- Centre layer of the cage that holds two motors, one above and one below, at the tip of a drone's arm. 180 a year.
- Datum: motor axis, x outward along the arm, mm.
- Two arm tubes, 44 wide, lie above and below it with 4 between them. They end at x = −76 and are clamped by M5 bolts at x = −88, −112 and −136, y = ±13.
- A speed controller lies against each side of the tubes, level with this layer, as far out as x = −135.
- Nine upright ribs, 12 × 6 in section, pass it and are to be held in line by it: (−52, ±58), (0, ±58), (48, ±58) with the 12 along y; (73.5, ±33) turned ±25° from x; (82, 0) along x.
- A plug of 45 × 21 sits on the upper face at (−36, 41), and another on the lower face at (−36, −41).
- Load: 540 N of lift from both motors together, and 12 N·m of twist if one stops.
- Outdoors, in the propellers' wash.

The tubes' gap sets the thickness at 4 mm, so strength has to come from the alloy. I take 7075-T6 sheet, laser-cut, tumbled and anodised.

The ribs have to stand in line before anything is screwed to them. Each lies in an open notch 6.4 mm wide, against its floor, which leaves 0.2 mm at each side for adhesive.

This deck lies at mid-height of the cage, where material adds little bending stiffness, so I cut out the centre. The window is narrow beside the plugs, which leaves them a solid seat, and wide further out. The slimmest bridge is 4.5 mm, between the window and the notches at x = 0.

Toward the arm the plate narrows to the tubes' 44 mm and runs to x = −147, 11 mm past the last bolts.

CAD program (CadQuery, mm):

```python
"""Middle deck."""

import math
import cadquery as cq

PLATE_T = 4                             # this deck, which fills the gap between the tubes
BOLT_GAUGE = 26                         # between an arm's two rows of bolts
BOLT_ROWS = {"tip": (112, 24), "front": (505, 70), "side": (870, 90), "rear": (535, 90)}  # middle row from the motor axis, pitch
CLEAR = {3: 3.4, 4: 4.5, 5: 5.5, 6: 6.6, 8: 8.5}
DECK = [(-147, 22, 3), (-122, 22, 30), (-66, 65, 25), (66, 65, 32), (97, 0, 75)]
DECK_WINDOW = [(-64, 26, 10), (-10, 26, 4), (-10, 47.5, 8), (50, 47.5, 20), (68, 0, 50)]
RIB_W = 12
RIB_T = 6
RIB_PLAY = 0.4
RIBS = [(-52, 58, 90), (0, 58, 90), (48, 58, 90), (73.5, 33, 25)]  # x, y, heading
RIBS = RIBS + [(82, 0, 0)] + [(x, -y, -a) for x, y, a in RIBS]


def along(half):
    """Half of an outline that is symmetric about x, with its mirror image."""
    return half + [(p[0], -p[1], *p[2:]) for p in half[::-1] if p[1]]


def corner(before, at, after, radius):
    """Start, middle and end of the arc that rounds a corner."""
    a, b = (before - at).normalized(), (after - at).normalized()
    half = a.getAngle(b) / 2
    reach = radius / math.tan(half)
    return at + a * reach, at + (a + b).normalized() * (radius / math.sin(half) - radius), at + b * reach


def outline(corners):
    """A closed outline through corners (x, y, radius)."""
    points = [cq.Vector(x, y) for x, y, _ in corners]
    arcs = [corner(points[k - 1], p, points[(k + 1) % len(points)], c[2]) for k, (p, c) in enumerate(zip(points, corners))]
    wire = cq.Workplane("XY").moveTo(arcs[-1][-1].x, arcs[-1][-1].y)
    for start, middle, end in arcs:
        wire = wire.lineTo(start.x, start.y).threePointArc((middle.x, middle.y), (end.x, end.y))
    return wire.close()


def bolt_spots(kind):
    """Six bolts at one end of an arm, from the motor axis."""
    middle, pitch = BOLT_ROWS[kind]
    return [(-middle + k * pitch, side * BOLT_GAUGE / 2) for k in (1, 0, -1) for side in (-1, 1)]


deck = outline(along(DECK)).extrude(PLATE_T)
deck = deck.cut(outline(along(DECK_WINDOW)).extrude(PLATE_T))
deck = deck.cut(cq.Workplane("XY").pushPoints(bolt_spots("tip")).circle(CLEAR[5] / 2).extrude(PLATE_T))

# each rib is seated on the floor of a notch
notch = cq.Workplane("XY").center(RIB_W / 2, 0).rect(2 * RIB_W, RIB_T + RIB_PLAY).extrude(PLATE_T)
for x, y, heading in RIBS:
    deck = deck.cut(notch.rotate((0, 0, 0), (0, 0, 1), heading).translate((x, y, 0)))

result = deck
```
